In a benchtop wire cutting machine, a train of gears drives the upper feed roller. This stud carries one idler gear in front of a motor plate. Distances run forward from the plate's front face.

- Plate: 10 mm thick, with a seat 10 mm across and 5 mm deep, then a 5.5 mm hole through to the rear, where a key can reach.
- Gear: module 1, 32 teeth, from 29 to 39 mm. Its ball bearing, 10 × 22 × 6 mm, lies from 31 to 37 mm. The inner ring stands still and is 13.8 mm across outside. In front of the bearing the gear's bore is 18 mm.
- Load: 2.1 N m passes through two meshes 90° apart. Each gives 2.1 / 0.016 = 131 N along the teeth and 48 N outward, together up to 253 N.
- A lever swings beyond 53 mm.
- Greased gears, indoor dust.
- 1,000 a year.

The gear hangs from one plate, so the stud is a cantilever. 253 N at the bearing's middle, 34 mm out, puts 8.6 N m on the plate.

I turn it from C45 and blacken it. The body is 13.5 mm in diameter and 31 mm long. At the plate, where it is bored for the screw, it sees 8,600 / 237 = 36 MPa, and the gear moves only about 0.01 mm. The same diameter makes a shoulder that touches the bearing's inner ring alone.

A 9.98 mm spigot centres the stud. It is 4.5 mm long in a 5 mm seat, so the shoulder meets the plate before the spigot bottoms. An M5 thread, 14 mm deep, takes a screw from the rear.

The bearing sits on a 10 mm journal between the shoulder and a circlip in a groove 9.6 mm across and 1.1 mm wide. The circlip has room inside the gear's 18 mm bore. Shallow reliefs at both shoulders let ring and plate seat flat.

CAD program (FreeCAD, mm):

```python
"""Idler stud. z runs rearward, and the motor plate's front face lies on z = 92. PLATE_T is the thickness of another plate, further forward."""

import FreeCAD as App
import Part
from FreeCAD import Vector

PLATE_T = 12
PILLAR_L = 80
MOTOR_PLATE_Y = PLATE_T + PILLAR_L
SHAFT_D = 10
SHOULDER_D = 13.5
STUD_TAP = 14
HUB_SEAT = SHAFT_D - 0.01  # for other shafts; this stud's journal is SHAFT_D
GEAR_Y = 53
CIRCLIP_GROOVE = (9.6, 1.1)
IDLER_LIP = 2
STUD_SEAT = 5
IDLER_Y = GEAR_Y + IDLER_LIP
RELIEF = (1.1, 0.2)
EDGE = 0.5


def lathe(*points):
    """Half a section, as (radius, z), to revolve about z."""
    corners = [Vector(r, 0, z) for r, z in points]
    return Part.Face(Part.makePolygon(corners + corners[:1]))


def stepped(start, *steps, edge=EDGE, relieved=()):
    """Half the section of a shaft that begins at start; each step is (diameter, z of its end). Ends and shoulders are chamfered; those at the levels in relieved have a groove."""
    points = [(0, start), (steps[0][0] / 2 - edge, start), (steps[0][0] / 2, start + edge)]
    for (d, z), (next_d, _) in zip(steps, steps[1:]):
        small, large, way = min(d, next_d) / 2, max(d, next_d) / 2, 1 if next_d > d else -1
        foot = [(small, z - way * RELIEF[0]), (small - RELIEF[1], z - way * RELIEF[0]), (small - RELIEF[1], z)] if z in relieved else [(small, z)]
        rim = [(large - 0.3, z), (large, z + way * 0.3)] if large - small > 0.9 else [(large, z)]
        points += (foot + rim)[::way]
    d, end = steps[-1]
    return lathe(*points, (d / 2, end - edge), (d / 2 - edge, end), (0, end))


def bore(shape, points, d, z0, z1):
    """Holes along z between two levels."""
    return shape.cut([Part.makeCylinder(d / 2, abs(z1 - z0), Vector(x, y, min(z0, z1))) for x, y in points])


def clip_groove(z, d=HUB_SEAT):
    """Steps of a 10 mm shaft up to and through a DIN 471 groove that begins at z."""
    return (d, z), (CIRCLIP_GROOVE[0], z + CIRCLIP_GROOVE[1])


end = MOTOR_PLATE_Y + STUD_SEAT - 0.5
half = stepped(IDLER_Y - 2.5, *clip_groove(IDLER_Y - 1.1, SHAFT_D), (SHAFT_D, IDLER_Y + 6), (SHOULDER_D, MOTOR_PLATE_Y), (SHAFT_D - 0.02, end), relieved=(IDLER_Y + 6, MOTOR_PLATE_Y))
stud = half.revolve(Vector(0, 0, 0), Vector(0, 0, 1), 360)
stud = bore(stud, [(0, 0)], 5, end - STUD_TAP, end)

result = stud
Part.show(result)
```
